Two identical shafts carry the bevel gears in a robot's wrist, so 600 are needed a year. Positions run along the shaft from the gears' common apex, in mm.

- Bevel gear: 8 mm bore with a 3 mm keyway, back face at 25; then a 0.5 shim and a loose spacer up to 29.
- Two ball bearings, 10 × 22 × 6, at 29 to 35 and 44 to 50. They must hold the shaft against thrust both ways.
- Lip seal, 10 mm, at 50.5 to 53.5.
- From 54.5 on one shaft, a belt pulley; from 55 on the other, a reducer's input hub. Both have an 8 mm bore and a 3 mm keyway. An M3 screw draws the hub against the shaft's end at 73. M4 set screws opposite the keys, at 20.5 and 58, hold gear and pulley along the shaft.
- 1.2 N m at up to 3,750 rpm, reversing, in grease.

Strength is easy: 1.2 N m on an 8 mm shaft, reckoned at the 6.2 mm left beside a keyway, is about 26 MPa. The belt bends it harder: 1.2 N m on a pulley of 31.8 mm pitch diameter is 75 N, taken double for the belt's tension. The belt runs 12.75 mm beyond the journal's end at 54, so that makes 1.9 N m, or about 82 MPa on the same 6.2 mm. C45 bears some 250 MPa of reversed bending, and about half of that at a keyway or a sharp step. C45 is ample, and it can be hardened where the seal's lip runs. The shaft is turned, with the 10 mm journals ground.

A 13 mm collar fills the space between the bearings, from 35 to 44. Thrust either way goes through it into a bearing, without a nut or a clip on the shaft.

The journals are 10.01 mm, for a light press. Each stops at least 0.5 mm short of the piece beside it, so the gear clamps shim and spacer and never lands on the shaft's own step. Both ends are 8 mm, with a 3 × 8 mm key seat 1.8 mm deep. An M3 thread in the far end takes the draw screw. It is cut in both shafts, so that one drawing serves for the two.

The part in build123d (millimetres):

```python
"""Bevel shaft."""

import math
from collections import namedtuple
from build123d import *

Screws = namedtuple("Screws", "at size length norm", defaults=["ISO4762"])
Servo = namedtuple("Servo", "watts torque frame pilot pilot_h pcd bolt flange shaft reach key stator brake encoder grams lead_d")
LEAD_IN = 0.5  # chamfer on pilots and seats
PITCH = {3: 0.5, 4: 0.7, 5: 0.8, 6: 1, 8: 1.25, 36: 1.5}
DRILL_POINT = 140
POWER_D = 6
WRIST_MOTOR = Servo(100, 0.32, 40, 30, 2.5, 46, 4, 5, 8, 25, 3, 52, 28, 17, 620, POWER_D)
MITRE_BACK = 25
SHIM = (8, 14, 0.5)  # DIN 988, between each gear and its spacer; its thickness is picked at assembly to set the mesh, with the reducer's shaft pushed toward the apex
SHAFT_BEARING = (10, 22, 6)  # 6900
SHAFT_END_D, SHAFT_COLLAR_D, SHAFT_START, SHAFT_END, SHAFT_PULLEY = 8, 13, 11, 73, 54.5
JOURNAL_D, JOURNAL_SET_BACK = SHAFT_BEARING[0] + 0.01, 0.5  # ground, and hardened where the lip runs; each ends short of the shim or hub beside it
BEARING_AT = (29, 44)
SHAFT_KEY, SHAFT_KEY_L, SHAFT_KEY_DEPTH, SHAFT_KEYS_AT = WRIST_MOTOR.key, 8, 1.8, (18, 59.5)  # as wide as the wrist motors' keys, so that all the pulleys share one keyway
WAVE_SCREW = Screws([(0, 0)], 3, 8)
WAVE_THREAD = 6
ADD = Mode.ADD
CUT = Mode.SUBTRACT
UP = Plane.XY


def moved(plane, x=0, y=0, z=0):
    """The plane with its origin at that point of its own."""
    return Plane(plane.from_local_coords((x, y, z)), x_dir=plane.x_dir, z_dir=plane.z_dir)


def flipped(plane):
    return Plane(plane.origin, x_dir=plane.x_dir, z_dir=-plane.z_dir)


def outline(points):
    """A sketch through (x, y) corners; a third number rounds that corner."""
    with BuildSketch() as sketch:
        Polygon(*[p[:2] for p in points], align=None)
        for x, y, r in (p for p in points if len(p) == 3):
            fillet(sketch.vertices().sort_by_distance((x, y, 0))[0], r)
    return sketch.sketch


def wrapped(a, ra, b, rb):
    """A sketch of two circles with their outer tangents."""
    a, b = Vector(a), Vector(b)
    way = (b - a).normalized()
    lean = math.degrees(math.acos((ra - rb) / (b - a).length))
    left, right = way.rotate(Axis.Z, lean), way.rotate(Axis.Z, -lean)
    with BuildSketch() as sketch:
        with BuildLine():
            ThreePointArc(a + left * ra, a - way * ra, a + right * ra)
            Line(a + right * ra, b + right * rb)
            ThreePointArc(b + right * rb, b + way * rb, b + left * rb)
            Line(b + left * rb, a + left * ra)
        make_face()
    return sketch.sketch


def prism(shape, z0, z1, plane=UP, mode=ADD, taper=0):
    """Extrudes a sketch, or a list of corners, from one height of the plane to another."""
    sketch = outline(shape) if isinstance(shape, list) else shape
    extrude(plane.offset(z0) * sketch, abs(z1 - z0), dir=plane.z_dir * math.copysign(1, z1 - z0), taper=taper, mode=mode)


def turned(profile, plane=UP, mode=ADD):
    """Revolves (radius, height) corners about the plane's z."""
    revolve(plane.location * Plane.XZ.location * outline(profile), Axis(plane.origin, plane.z_dir), mode=mode)


def holes(profile, plane, at):
    """Cuts a revolved tool at each place."""
    with BuildPart(mode=Mode.PRIVATE) as tool:
        revolve(Plane.XZ * outline(profile), Axis.Z)
    with Locations(*[moved(plane, x, y) for x, y in at]):
        add(tool.part, mode=CUT)


def point(d):
    return d / 2 / math.tan(math.radians(DRILL_POINT / 2))


def thread_depth(size):
    return 2.5 * size


def tapped(size, plane, at, depth=None):
    """Threads at their major diameter, with the drill's run three pitches further."""
    depth, core = depth or thread_depth(size), size - PITCH[size]
    floor = depth + 3 * PITCH[size]
    holes([(0, 0), (size / 2, 0), (size / 2, -depth), (core / 2, -depth), (core / 2, -floor), (0, -floor - point(core))], plane, at)


RADIAL = Plane((0, 0, 0), x_dir=(0, 0, 1), z_dir=(-1, 0, 0))  # set screws and flats lie on a hub's -x side, keys on its +x side
SPACER_AT = MITRE_BACK + SHIM[2]
SHAFT_COLLAR_AT = BEARING_AT[0] + SHAFT_BEARING[2]  # the collar lies between the bearings, and takes the reducer's thrust both ways
JOURNALS = ((SPACER_AT + JOURNAL_SET_BACK, SHAFT_COLLAR_AT), (BEARING_AT[1], SHAFT_PULLEY - JOURNAL_SET_BACK))


def shaft_profile(stock=0):
    """From the gear's end: its seat, a journal, the collar, the journal with the lip seal's track, and the pulley's seat."""
    end, journal, collar = SHAFT_END_D / 2 - 0.01, JOURNAL_D / 2 + stock, SHAFT_COLLAR_D / 2
    ((start, inner), (outer, step)), lead = JOURNALS, LEAD_IN + stock
    return [(0, SHAFT_START), (end - LEAD_IN, SHAFT_START), (end, SHAFT_START + LEAD_IN), (end, start), (journal - lead, start), (journal, start + lead), (journal, inner), (collar, inner),
            (collar, outer), (journal, outer), (journal, step - lead), (journal - lead, step), (end, step), (end, SHAFT_END - LEAD_IN), (end - LEAD_IN, SHAFT_END), (0, SHAFT_END)]


KEY_SEAT = flipped(RADIAL).offset(SHAFT_END_D / 2 - SHAFT_KEY_DEPTH)


def key_plan(z=0):
    half = (SHAFT_KEY_L - SHAFT_KEY) / 2
    return wrapped((z - half, 0), SHAFT_KEY / 2, (z + half, 0), SHAFT_KEY / 2)


with BuildPart() as shaft:
    turned(shaft_profile())
    for z in SHAFT_KEYS_AT:
        prism(key_plan(z), 0, SHAFT_KEY, KEY_SEAT, CUT)
    tapped(WAVE_SCREW.size, UP.offset(SHAFT_END), WAVE_SCREW.at, WAVE_THREAD)

result = shaft.part
```
